A piston closes two cutter jaws by pushing a hollow wedge over their tails. Design the wedge. Datum: the jaw pivot, on the cylinder's axis.
- Each tail ends in a steel crown of 25 mm radius lengthwise and 6 mm round the tail. With the jaws shut, the centre of the 25 mm arc lies 73.5 mm behind the datum and 17 mm across the axis, on the side away from the crown's contact. The jaws open 7.5° each.
- The piston moves 39 mm, and may go 5.5 mm further.
- Over the last 2.5° of each jaw, 820 N of piston thrust must press each tail sideways with 1,300 N at a friction of 0.1. The wedge must release at a friction of 0.2.
- At 6 bar each tail presses back with 1,630 N, a million times.
- The piston is an aluminium cup with a 34 mm socket, 30.5 mm deep, and behind it a 28 mm well that ends 42 mm from the mouth. Its mouth is 38.5 mm wide and lies 91 mm behind the datum at rest.
- A spring of 39.9 mm inside diameter surrounds it.
- Annual quantity: 1,500.

Release at a friction of 0.2 sets the shallowest slope: tan 11.5° = 0.203. At that slope each tail gets 410 / tan(11.5° + 5.7°) = 1,320 N, just enough. But 11.5° all the way would need some 49 mm of stroke to open the jaws fully, and there are 39. So the mouth slopes at 21°, which closes the jaws quickly, and an arc of 60 mm radius leads into the shallow part without a ridge.

The cone is 44 mm long, which keeps the tails on it for 2 mm beyond the spare travel.

Outside, a 38.5 mm rim rests on the cup's mouth and carries the thrust. Behind it a band 34.06 mm wide and 8 mm long is pressed into the socket and only has to hold the cone in place. The rest tapers to a 3 mm wall.

Contact on so small a crown needs a hard surface, so the cone is 100Cr6, turned, hardened and ground.

The part in OpenSCAD (millimetres):

```openscad
/*
Cone 56. The hardened wedge in the piston's mouth

Origin on the axis at the cone's own mouth, 81 mm behind the jaw pivot at rest; X runs back.
*/

$fn = 96;

LEAD = 0.5;  // lead-in chamfers
EDGE_BREAK = 0.3;
CONE_ANGLE = 11.5;  // the wedge frees itself up to a friction of 0.2
CONE_WALL = 3;
CONE_SPARE = 2;

opening = 7.5;
touch_x = 78.5;
tail_r = 6;
tail_gap = 1.5;
crown_r = 25;
stroke = 39;
reserve = 5.5;
cone_x = 81;
mouth_angle = 21;
knee_r = 60;
skirt_d = 38.5;
rim_l = 10;
band_d = 34;
band_l = 8;
cone_press = 0.06;

// The centre of a tail's crown, with the jaws shut and open; the cone's two slopes touch the crown there
crown_x = touch_x - crown_r * sin(CONE_ANGLE);
crown_y = tail_gap + tail_r - crown_r * cos(CONE_ANGLE);
open_x = crown_x * cos(opening) - crown_y * sin(opening);
open_y = crown_x * sin(opening) + crown_y * cos(opening);
mouth_r = open_y + crown_r / cos(mouth_angle) + (open_x - cone_x) * tan(mouth_angle);
cone_l = touch_x + stroke + reserve + CONE_SPARE - cone_x;
end_r = tail_gap + tail_r - (reserve + CONE_SPARE) * tan(CONE_ANGLE);
knee_x = (mouth_r - end_r - cone_l * tan(CONE_ANGLE)) / (tan(mouth_angle) - tan(CONE_ANGLE));

function shallow(x) = end_r + (cone_l - x) * tan(CONE_ANGLE);

// Outside and inside of the wedge cone, as [x, radius]
band = (band_d + cone_press) / 2;
band_end = rim_l + band_l;
outside = [
    [0, skirt_d / 2 - EDGE_BREAK],
    [EDGE_BREAK, skirt_d / 2],
    [rim_l, skirt_d / 2],
    [rim_l, band],
    [band_end - LEAD, band],
    [band_end, band - LEAD * tan(30)],
    [band_end, shallow(band_end) + CONE_WALL],
    [cone_l, end_r + CONE_WALL],
];

blend = knee_r * tan((mouth_angle - CONE_ANGLE) / 2);
start = knee_x - blend * cos(mouth_angle);
knee_centre = [start, mouth_r - start * tan(mouth_angle)] + knee_r * [sin(mouth_angle), cos(mouth_angle)];
knee_steps = 16;
knee = [
    for (i = [0 : knee_steps])
        let (a = CONE_ANGLE + (mouth_angle - CONE_ANGLE) * i / knee_steps)
        knee_centre - knee_r * [sin(a), cos(a)]
];

module cone() {
    rotate([0, 90, 0])
        rotate_extrude()
            mirror([1, -1, 0])  // radius across, length up
                polygon(concat([[0, mouth_r]], outside, [[cone_l, end_r]], knee));
}

cone();
```
